- Fixed contact of the line pole in a 40 A, 6 kA breaker. It carries a 4 x 4 mm silver tip and leads the arc from there over a stack of splitter plates.
- Datum: centre of the tip's back face. The tip's front looks up. Forward is away from the rail; inward is toward the middle wall.
- Moving arm: presses down on the tip with about 6 N.
- Trip coil: the end of a 2.8 mm copper wire comes up from below, 0.5 mm forward and 4.9 mm inward, to be joined on.
- Splitter plates: 1.1 mm apart, from 1.6 to 16.6 mm below. The foremost one's face is 6.3 mm behind the datum; the stack's side cheeks end 5.3 mm behind.
- Housing: ribs 4.0 mm behind hold the part toward the stack. Others limit it 7.5 mm inward and 3.7 mm outward, and back it 1.3 mm below the datum.
- 300,000 a year.

One bent copper strip can be both contact and arc runner, which saves a joint in the fault path. I stamp it from 1.2 mm copper, which fits the 1.3 mm between cheeks and ribs.

- **Width:** 11 mm, with 0.1 mm to the housing on each side. It takes tip and coil wire side by side on opposite faces, with the weld clear of the braze. The current crosses from one to the other through the 5.3 mm flat of that limb, which is 6.4 mm², so 40 A makes 6.3 A/mm². That is no more than in the coil wire with its 6.2 mm².
- **Level limb:** it has 5.3 mm of flat for the 4 mm tip. The rib close below it takes the arm's push.
- **Bend:** 1.5 mm inside, so 2.7 mm outside. The outside faces the arc, which can run from the tip on to the other limb without meeting a corner.
- **Runner limb:** it reaches 14.6 mm down over the plates. Its face is 1.1 mm from the foremost one, the same as the gaps between plates, so it makes one more gap for the arc.

The model, in build123d:

```python
"""Line contact, which runs on over the splitter plates as their front arc runner.

X is up, Y forward and Z inward. The datum, the centre of the tip's back face, is at (3.6, 30.5, -1.9).
"""

from build123d import *

LINE, NEUTRAL = -1, 1
PLATE_D = 21
PLATE_T = 1.5
CONTACT = (4.6, 30.5)
TIP = (1, 4, 4)
FIXED_T, FIXED_R, FIXED_X = 1.2, 1.5, (1.5, 12.5)
WIRE_D = 2.8
PLATE_FACE = PLATE_D + PLATE_T
FIXED_H, FIXED_D = CONTACT[0] - TIP[0] - FIXED_T / 2, PLATE_FACE + WIRE_D + FIXED_T / 2
FIXED_PATHS = {side: [(h, FIXED_D), (FIXED_H, FIXED_D), (FIXED_H, 33.3)] for side, h in ((LINE, -11), (NEUTRAL, -2.2))}


def bent(path, radius):
    with BuildLine() as line:
        FilletPolyline(*path, radius=radius)
    return line.wire()


side = LINE
path = FIXED_PATHS[side]
thickness = FIXED_T
radius = FIXED_R
width = FIXED_X[1] - FIXED_X[0]

with BuildPart() as part:
    line = bent(path, radius + thickness / 2)
    with BuildSketch(Plane(line @ 0, x_dir=(0, 0, 1), z_dir=line % 0)):
        Rectangle(width, thickness)
    sweep(path=line)

result = part.part
```
